A slab lifter's handlebar slides on two arms of 35 mm square tube, and each arm needs a guide that also forms part of the hanger; 200 are needed a year. Take as datum the point on the guide's axis above the lifter's beam. A strap 80 mm wide stands on top, centred there, and a lug 96 mm wide hangs underneath; they pull apart with about 4.1 kN. A 30 mm square crossmember meets the inner side 185 mm ahead. Pushed in, the arm's rear end is 30 mm behind the datum and its handlebar 632 mm ahead. It draws out 200 mm, ended by a screw head, 10 mm wide and 6 mm high, under the arm at 65 mm. An M10 hand knob must clamp it from below. The handlebar may put 750 N on one arm.

Square tube of 45 x 45 x 4 in S355 leaves a 37 mm bore, 1 mm of play a side round the arm. It is sawn to run from 56 mm behind the datum to 330 mm ahead. With the arm drawn out, 160 mm of it is still inside, and with the knob slack the mouth then takes 750 N x (502 + 160) / 160 = 3.1 kN.

A slot 13 mm wide and 210 mm long is milled in the floor. Less the 10 mm screw head, it gives exactly 200 mm of travel. It starts at 60 mm, clear of the lug that ends at 48 mm, so the hanging load passes through whole walls.

The tube's seam is turned to the floor. A 12.7 mm hole at 300 mm seats a weld nut for the knob, which lifts the arm against the smooth roof, away from the seam. The arm is then 2 mm clear of the floor, so with the arm drawn out a push down on the handlebar rests on the knob's screw and not on the mouth: 750 N x (532 + 130) / 130 = 3.8 kN, or 66 MPa in the 58 mm² of an M10 steel screw, which bears it. A pull up is harder on the screw: the arm then turns on the roof's edge at the mouth, 30 mm ahead of the knob, and the screw takes 750 N x 502 / 30 = 12.6 kN, or 216 MPa. The knob's screw must therefore be of class 5.8, which yields at 400 MPa. Should the clamping give by 0.4 mm all the same, the arm's rear end meets the floor and shares the load.

The part in build123d (millimetres):

```python
"""Socket: the arm's guide. The origin is the datum, z runs ahead along the guide's axis, and y points up."""

import math
from collections import namedtuple
from build123d import *

Y = Vector(0, 1, 0)
sin, cos, tan = (lambda a, f=f: f(math.radians(a)) for f in (math.sin, math.cos, math.tan))
Thread = namedtuple("Thread", "d pitch drill")
M6 = Thread(6, 1, 5)
M10 = Thread(10, 1.5, 8.5)
M12 = Thread(12, 1.75, 10.2)
Tube = namedtuple("Tube", "w h wall r")
WELD_NUT = {M10: (17, 8, 12.5), M12: (19, 10, 14.8)}  # DIN 929: across flats, height, pilot
SOCKET = Tube(45, 45, 4, 8)
SOCKET_REAR = -56
SOCKET_FRONT = 330
HANDLE_TRAVEL, HANDLE_STOP, HANDLE_SLOT, HANDLE_KNOB = 200, 65, 13, 300
SCREW_HEAD = {4: 7, 6: 10, 8: 13, 10: 16}  # ISO 4762
SLOT_L = HANDLE_TRAVEL + SCREW_HEAD[M6.d]
Drilled = namedtuple("Drilled", "at along d depth thread thread_depth", defaults=(None, 0))
SOCKET_HOLES = [Drilled((0, -SOCKET.h / 2, HANDLE_KNOB), Y, WELD_NUT[M10][2] + 0.2, SOCKET.wall + 3)]


def drill(holes):
    """Holes that end in the drill's point of 118 degrees, with their threads at the major diameter."""
    for hole in holes:
        r, mouth = hole.d / 2, (hole.thread.d if hole.thread else hole.d) / 2
        steps = [(mouth, hole.thread_depth), (r, hole.thread_depth)] if hole.thread else []
        section = half_section((0, 0), (mouth, 0), *steps, (r, hole.depth), (0, hole.depth + r / tan(59)))
        revolve(Plane(hole.at, z_dir=hole.along) * section, Axis(hole.at, hole.along), mode=Mode.SUBTRACT)


def outline(*corners, plane=Plane.XY):
    with BuildSketch(plane) as sketch:
        with BuildLine():
            Polyline(*corners, close=True)
        make_face()
    return sketch.sketch


def half_section(*corners):
    """(radius, z) corners, to be turned about z."""
    return outline(*corners, plane=Plane.XZ)


def tube(size, start, end):
    """A length of rectangular tube along z."""
    with BuildSketch(Plane.XY.offset(start)) as sketch:
        RectangleRounded(size.w, size.h, size.r)
        RectangleRounded(size.w - 2 * size.wall, size.h - 2 * size.wall, size.r - size.wall, mode=Mode.SUBTRACT)
    extrude(sketch.sketch, end - start)


with BuildPart() as socket:
    tube(SOCKET, SOCKET_REAR, SOCKET_FRONT)
    with BuildSketch(Plane.XZ):  # the stop screw's slot
        with Locations((0, HANDLE_STOP + HANDLE_TRAVEL / 2)):
            SlotOverall(SLOT_L, HANDLE_SLOT, rotation=90)
    extrude(amount=SOCKET.w, mode=Mode.SUBTRACT)
    drill(SOCKET_HOLES)

result = socket.part
```
